In a spring-thrown switch, this plate turns with the handle and pushes a toggle past dead centre. The spring then throws the toggle on, and the plate must not hold it back.

Datum: shaft axis; angles seen from above, at OFF.
- Shaft 14 mm. Two M6 screws, 13 mm either side of the axis at 0 and 180 degrees, clamp the plate up against a hub and must find their threads in it.
- Toggle pin: 10 mm, on a 40 mm radius, at 66 degrees. The handle turns 75 degrees clockwise and the toggle 125, so the pin needs 50 degrees of free run. A second such pin, opposite at 246 degrees, rises just as high and makes the same run; the plate must leave it room.
- The toggle turns directly below, within a 55 mm radius.
- Blade plate: 6 mm thick, top face 16.7 mm below this part, reaching 92 mm out. If the blades weld at ON, its edge stays at -63 degrees; this part must meet it 8 degrees before OFF and push.
- Handle torque: 60 N·m. 400 a year.

Lost motion is what this part is for, so its main feature is a curved slot on the 40 mm radius. It is 10.6 mm wide for the 10 mm pin and lets it run 50 degrees. One end pushes when closing, the other when opening.

For welded blades I fold a dog down from the same plate. It is 24 mm wide, stands 62 mm out, which clears the toggle by 7 mm, and hangs 22.7 mm down, across the full thickness of the blade plate. Centred at -66 degrees, its leading edge reaches -55 at OFF, so it meets the stuck edge 8 degrees earlier.

There, 60 N·m at 65 mm is 920 N. It twists the 24 x 6 mm arm to about 86 MPa, easy for S355. The 6 mm plate also gives the M6 screws one diameter of thread. Laser cutting, tapping the two screw holes M6 from 5 mm, and a single bend make the part; zinc plating finishes it.

The model, in FreeCAD:

```python
"""Drive plate. Its slot pushes the toggle just past centre and then lets it run 50 degrees ahead of the hand, through the whole make or break.
If the contacts are welded, its dog meets the blade plate 8 degrees before OFF: the hand breaks them free, or the handle stops short of OFF and so keeps the switch's cover locked."""

import math

import FreeCAD as App
import Part
from FreeCAD import Vector

HALF = 250
HUB_SCREW_R = 13
MECH_T = 5
LEVER_T = 6
PLAY = 0.6
SHAFT = 14
HUB_L = 19
THROW = 75
TOGGLE = 66
TOGGLE_ON = 59
LOST = TOGGLE + TOGGLE_ON - THROW
DOG_R, DOG_W, DOG_ANGLE = 62, 24, -66
CRANK = 40
PIN_D = 10
HUB_Z = HALF + 1
DRIVE_Z = HUB_Z - HUB_L - LEVER_T
ROD_GAP = MECH_T + 0.5
ROD_Z = DRIVE_Z - PLAY - MECH_T - ROD_GAP / 2
ROTOR_Z = 2 * ROD_Z - DRIVE_Z - LEVER_T

UP = Vector(0, 0, 1)


def folded(plane, points, lo, hi, t, r):
    """Bent sheet from lo to hi along the plane's normal. The points follow one face; the metal lies to their left."""
    near = [Vector(x, y, lo) for x, y in points]
    left = [Vector(a.y - b.y, b.x - a.x, 0).normalize() for a, b in zip(near, near[1:])]
    far = [p + (m + n) * (t / (1 + m.dot(n))) for p, m, n in zip(near, left[:1] + left, left + left[-1:])]
    section = Part.Face(Part.makePolygon(near + far[::-1] + near[:1]))
    strip = section.extrude(UP * (hi - lo))
    for a, b, m, n in zip(near[1:], far[1:], left, left[1:]):
        inside, outside = (b, a) if m.cross(n).z > 0 else (a, b)
        for corner, radius in ((inside, r), (outside, r + t)):
            middle = corner + UP * ((hi - lo) / 2)
            bend = [e for e in strip.Edges if (e.CenterOfMass - middle).Length < 1e-3]
            strip = strip.makeFillet(radius, bend)
    return strip.transformed(plane.toMatrix())


def polar(r, angle):
    return Vector(r * math.cos(math.radians(angle)), r * math.sin(math.radians(angle)), 0)


def sector(r, start, end, corner=5):
    fan = Part.makeCylinder(r, LEVER_T, Vector(), UP, end - start)
    rim = [e for e in fan.Edges
           if abs(e.CenterOfMass.z - LEVER_T / 2) < 1e-3
           and math.hypot(e.CenterOfMass.x, e.CenterOfMass.y) > r / 2]
    return fan.makeFillet(corner, rim).rotated(Vector(), UP, start)


def arc_slot(r, start, end, width):
    inner, outer, middle = r - width / 2, r + width / 2, (start + end) / 2
    start_tip = polar(r, start) + polar(width / 2, start - 90)
    end_tip = polar(r, end) + polar(width / 2, end + 90)
    outline = Part.Wire([
        Part.Arc(polar(outer, start), polar(outer, middle), polar(outer, end)).toShape(),
        Part.Arc(polar(outer, end), end_tip, polar(inner, end)).toShape(),
        Part.Arc(polar(inner, end), polar(inner, middle), polar(inner, start)).toShape(),
        Part.Arc(polar(inner, start), start_tip, polar(outer, start)).toShape(),
    ])
    return Part.Face(outline).extrude(UP * LEVER_T)


HUB_SCREWS = [(-HUB_SCREW_R, 0), (HUB_SCREW_R, 0)]

piece = Part.makeCylinder(23, LEVER_T)
piece = piece.fuse(sector(CRANK + 13, TOGGLE - LOST - 20, TOGGLE + 20)).removeSplitter()
piece = piece.cut(arc_slot(CRANK, TOGGLE - LOST + 0.2, TOGGLE - 0.2, PIN_D + 0.6))
piece = piece.cut(Part.makeCylinder((SHAFT + 0.3) / 2, LEVER_T))
for x, y in HUB_SCREWS:
    piece = piece.cut(Part.makeCylinder(6 / 2, LEVER_T, Vector(x, y, 0)))

dog_plane = App.Placement(Vector(), App.Rotation(UP, DOG_ANGLE) * App.Rotation(Vector(1, 0, 0), 90))
dog = folded(dog_plane, [(DOG_R + LEVER_T, ROTOR_Z - DRIVE_Z), (DOG_R + LEVER_T, LEVER_T), (19, LEVER_T)], -DOG_W / 2, DOG_W / 2, LEVER_T, 8)

result = piece.fuse(dog).removeSplitter()
Part.show(result)
```
